Please design the bar that clamps the upper end of a leaf-spring pack to the vibrating arm of a feeder.

The pack is 22 mm thick: three leaves 57 mm wide, with spacers between and outside them. Two M10 x 55 screws of class 12.9 go through bar and pack into the arm. They stand 25 mm apart, on a line 12.5 mm from the leaves' ends. Each has a 2 mm washer, 20 mm across, and pulls with 50 kN. At least 15 mm of thread must engage in the arm.

The leaves must start to bend 12.5 mm below the screw line, at a clean straight edge, since that fixes their free length. They load the clamp with about 150 N m, reversing 120 times a second. The drive is open to damp air. Yearly need: 240.

Leaves and spacers give the outline: 57 x 25 mm, with the screws on the middle line. The lower long edge then lies exactly where bending must start. The clamp stays closed: two screws press with 100 kN, and over a height of 25 mm it takes 100 x 25 / 6 = 417 N m to open an edge, against 150.

Thickness is my choice. The screws allow up to 16 mm; I take 12, which spreads the load between and beyond the screws and leaves 19 mm of thread in the arm.

Under a washer the pressure is 50,000 N / 219 mm² = 228 N/mm². That is almost the yield point of mild steel, so the bar is C45.

It is laser cut with 2 mm corners, and the two 11 mm holes are drilled. Tumbling takes off the burrs, and nickel keeps off rust.

The model, in build123d:

```python
"""Upper clamp bar."""

from build123d import *

SIDES = (-1, 1)
CLEAR = {3: 3.4, 4: 4.5, 5: 5.5, 6: 6.6, 8: 9, 10: 11}  # clearance holes by thread
LEAF_W = 57
CLAMP_H, CLAMP_T, BOLT_PITCH = 25, 12, 25
BOLT_PAIR = [(side * BOLT_PITCH / 2, 0, 0) for side in SIDES]
Z = Vector(0, 0, 1)
CUT = Mode.SUBTRACT
ON_END = (Align.CENTER, Align.CENTER, Align.MIN)


def facing(at, way):
    """The place at a point whose z axis looks along way."""
    return Plane(at, z_dir=way).location


def drill(places, way, d, depth):
    with Locations(*[facing(at, way) for at in places]):
        Cylinder(d / 2, depth, align=ON_END, mode=CUT)


def bolt_pair(d, depth):
    drill(BOLT_PAIR, Z, d, depth)


thickness = CLAMP_T
hole = CLEAR[10]

with BuildPart() as part:
    with BuildSketch():
        RectangleRounded(LEAF_W, CLAMP_H, 2)
    extrude(amount=thickness)
    bolt_pair(hole, thickness)

result = part.part
```
